At the tail end of a turning welding positioner, a bearing block sits on a column of 150 × 350 × 8 mm tube, and this part closes the column and carries the block. Measured from the column's middle, the block's foot, 78 by 292 mm, is centred 40 mm toward the wheel and held by two M20 screws 232 mm apart; a 42 mm bundle of cables comes up 42 mm to the other side, in a rubber bush that needs a 48 mm hole. The block brings about 8 kN down; 20 a year are needed, for indoor use.

A flat S235 plate does both jobs: it is welded to the tube and takes the block's screws directly. I make it 170 × 370 mm, 10 mm past the tube on every side, which leaves a ledge for the weld.

It is 20 mm thick, so an M20 thread gets one full diameter of engagement without nuts inside a closed column. Taken as a strip between the tube's walls, it sees 8,000 × 31 × 111 / 142 = 194 N m, or 12 MPa over the width of the block's foot less its two screw holes.

Laser cutting gives the outline and the 48 mm cable hole. The hole's edge stays 19 mm clear of the block's foot, so the bush can be fitted with the block in place. The two screw holes are drilled in a jig and tapped.

The model, in FreeCAD:

```python
"""Tail top."""

import FreeCAD as App
import Part
from FreeCAD import Vector

SOLE = 20
TAIL_X = 4280
TAIL_TUBE = (150, 350)
TAIL_PORT_X = 4322
TAIL_PORT = 48
BLOCK_X = 4240
BLOCK_BOLTS = 232


def holes(shape, at, spots, d, depth):
    """Round holes that go depth into the face at."""
    drills = [Part.makeCylinder(d / 2, depth, Vector(x, y, at - depth)) for x, y in spots]
    return shape.cut(drills)


def plate(w, h, thick, corner=3):
    box = Part.makeBox(w, h, thick, Vector(-w / 2, -h / 2, 0))
    uprights = [e for e in box.Edges if abs(e.CenterOfMass.z - thick / 2) < 1e-6]
    return box.makeFillet(corner, uprights)


BLOCK_HOLES = [(BLOCK_X - TAIL_X, side * BLOCK_BOLTS / 2) for side in (-1, 1)]

top = plate(TAIL_TUBE[0] + 20, TAIL_TUBE[1] + 20, SOLE, 10)
top = holes(top, SOLE, BLOCK_HOLES, 20, SOLE)
top = holes(top, SOLE, [(TAIL_PORT_X - TAIL_X, 0)], TAIL_PORT, SOLE)

result = top
Part.show(result)
```
